- Clamps a tilting indicator by hand, one at each side.
- From outside inwards it passes a nylon washer (16 mm across, 8.4 mm bore, 1.6 mm thick), a steel arm (2.5 mm, 8.4 mm hole) and a rubber washer (1.6 mm when squeezed).
- It then enters an M6 thread, 12 mm deep.
- Loosened, the arm must swing on it without touching a thread. Tightened, it must squeeze the rubber and not bottom out.
- Hand torque of about 0.5 N·m gives a pull of about 400 N.
- Wet or floury fingers; washed daily.
- 4,000 a year.

The stack of washers and arm is 5.7 mm thick. I give the stem a plain 8 mm journal 4.5 mm long: it covers the nylon washer and the arm, 4.1 mm together, so the arm turns on smooth metal. It stops 1.2 mm short of the threaded part behind, so tightening goes into the rubber.

The stem is 15 mm long and enters the thread by 9.3 mm, out of 12. A 4.6 mm relief, 2 mm long, lets the thread be cut cleanly behind the journal. It is the weakest section, at 400 N / 16.6 mm² = 24 MPa.

The head is 24 mm across and 8 mm thick with chamfered edges, and stands off on a 15 mm neck so that fingertips get behind it. Since nothing is welded to it, I turn it from 303, the free-cutting stainless.

A smooth, round rim would miss the need for wet or floury fingers. A torque of 0.5 N·m takes 0.5 / 0.012 = 42 N at the rim; with wet friction of about 0.2, thumb and finger would have to pinch it with 42 / (2 × 0.2) = about 100 N, more than many hands can give. So the rim has six flutes along its full thickness, 1.5 mm deep, milled with an 8 mm cutter and deburred. Their flanks climb 1.5 mm in 2.8 mm, a slope of about 0.5. Even with only half the pinch on a flank, the hold is 0.2 + 0.5 / 2 = 0.45 of the pinch, and 42 / (2 × 0.45) = about 47 N is enough. The flutes also rinse clean, where a knurl would hold dough.

The model, in OpenSCAD:

```openscad
// Knob.

$fn = 96;

KNOB_D = 24;
KNOB_L = 8;
KNOB_EDGE = 1;
NECK_D = 15;
NECK_L = 2.5;
JOURNAL_D = 8;
JOURNAL_L = 4.5;
KNOB_STEM = 15;
RELIEF_D = 4.6;
RELIEF_L = 2;
TIP_D = 6;
TIP_CHAMFER = 0.7;
FLUTES = 6;
FLUTE_DEEP = 1.5;
FLUTE_CUTTER = 8;

eps = 0.01;

module body() {
    top = NECK_L + KNOB_L;
    relief_z = -JOURNAL_L - RELIEF_L;

    rotate_extrude()
        polygon([
            [0, -KNOB_STEM],
            [TIP_D / 2 - TIP_CHAMFER, -KNOB_STEM],
            [TIP_D / 2, -KNOB_STEM + TIP_CHAMFER],
            [TIP_D / 2, relief_z],
            [RELIEF_D / 2, relief_z],
            [RELIEF_D / 2, -JOURNAL_L],
            [JOURNAL_D / 2, -JOURNAL_L],
            [JOURNAL_D / 2, 0],
            [NECK_D / 2, 0],
            [NECK_D / 2, NECK_L],
            [KNOB_D / 2 - KNOB_EDGE, NECK_L],
            [KNOB_D / 2, NECK_L + KNOB_EDGE],
            [KNOB_D / 2, top - KNOB_EDGE],
            [KNOB_D / 2 - KNOB_EDGE, top],
            [0, top]
        ]);
}

// flutes along the rim, for wet or floury fingers
module flutes() {
    for (i = [0 : FLUTES - 1])
        rotate([0, 0, i * 360 / FLUTES])
            translate([(KNOB_D + FLUTE_CUTTER) / 2 - FLUTE_DEEP, 0, NECK_L - eps])
                cylinder(d = FLUTE_CUTTER, h = KNOB_L + 2 * eps);
}

module knob() {
    difference() {
        body();
        flutes();
    }
}

knob();
```
